- Hand lever of an indexing head: pressed toward the body it releases a lock, then lifted it turns the spindle.
- Datum: its pivot, a 5 mm dowel, in a 6.4 mm wide slot of a swinging collar. The slot is closed 7.45 mm beyond the pivot, on the side away from the hand.
- Swing: from 7° outward at rest to 6° toward the body.
- Plunger: 7 mm nose, 24 mm from the pivot toward the hand. Its end stands 12.5 mm toward the body and must be pushed to 16.5 mm.
- Return spring: 4.7 mm wide, 10.5 mm toward the body, pressing from the slot's closed side.
- The body's side is 47 mm from the pivot; the hand works beyond it.
- Force: 150 N in either direction, 115 mm from the pivot.
- Used hundreds of times a shift, with coolant and chips about. 1,500 a year.

Pivot, plunger, spring and stops all act in one plane, so it is a flat profile, laser cut from 42CrMo4 and 6 mm thick to slide in the slot.

A lobe on the body side pushes the plunger. Its face slopes 6° to the lever, so it lies flat on the plunger when fully pressed, 16.5 mm from the pivot. The lever's heel meets the slot's end at rest and the lobe's toe meets it when pressed, so no other stop is needed.

The weakest place is the neck beyond the lobe, about 7.9 × 6 mm, 64 mm from the hand. Lifting with 150 N puts 9.6 N·m there, about 240 MPa with the edges rounded. That is the yield point of mild steel, so the lever is hardened.

It reaches 155 mm from the pivot, which leaves over 100 mm outside the body for the hand, and widens to 10.5 mm at the tip. Edges are rounded to 2 mm for the fingers.

The model, in CadQuery:

```python
"""Lever."""

from math import cos, radians, tan
import cadquery as cq

SLIP = 0.05
LEVER_T, LEVER_L, LEVER_ROOT, LEVER_TIP, LEVER_LOBE, LEVER_HEEL, LEVER_EDGE = 6, 155, 7.5, 10.5, 16.5, 7.1, 2
LEVER_REST = 7
LEVER_PIN = 5
PRESS = 13
LEVER_TOE = 5.8


def outline(*corners):
    """A face from its corners (u, v, radius)."""
    points = [(u, v) for u, v, _ in corners]
    sketch = cq.Sketch().polygon(points + points[:1])
    for u, v, radius in corners:
        sketch = sketch.reset().vertices(cq.selectors.NearestToPointSelector((u, v, 0))).fillet(radius)
    return sketch.reset()


pressed = radians(PRESS - LEVER_REST)  # the lobe then lies flat on the plunger
lobe = [(LEVER_LOBE / cos(pressed) + v * tan(pressed), v, r) for v, r in ((-38, 6), (LEVER_TOE, 2.5))]
lever = (
    cq.Workplane("XY")
    .placeSketch(outline((-LEVER_HEEL, LEVER_HEEL, 3), (-LEVER_HEEL, -6, 12), (-LEVER_ROOT / 2, -18, 20), (-LEVER_TIP / 2, -LEVER_L, 5),
                         (LEVER_TIP / 2, -LEVER_L, 5), (LEVER_ROOT / 2, -48, 8), *lobe))
    .extrude(LEVER_T)
    .faces("|Z").edges().fillet(LEVER_EDGE)
    .faces(">Z").workplane(origin=(0, 0, 0)).hole(LEVER_PIN + SLIP)
)

result = lever
```
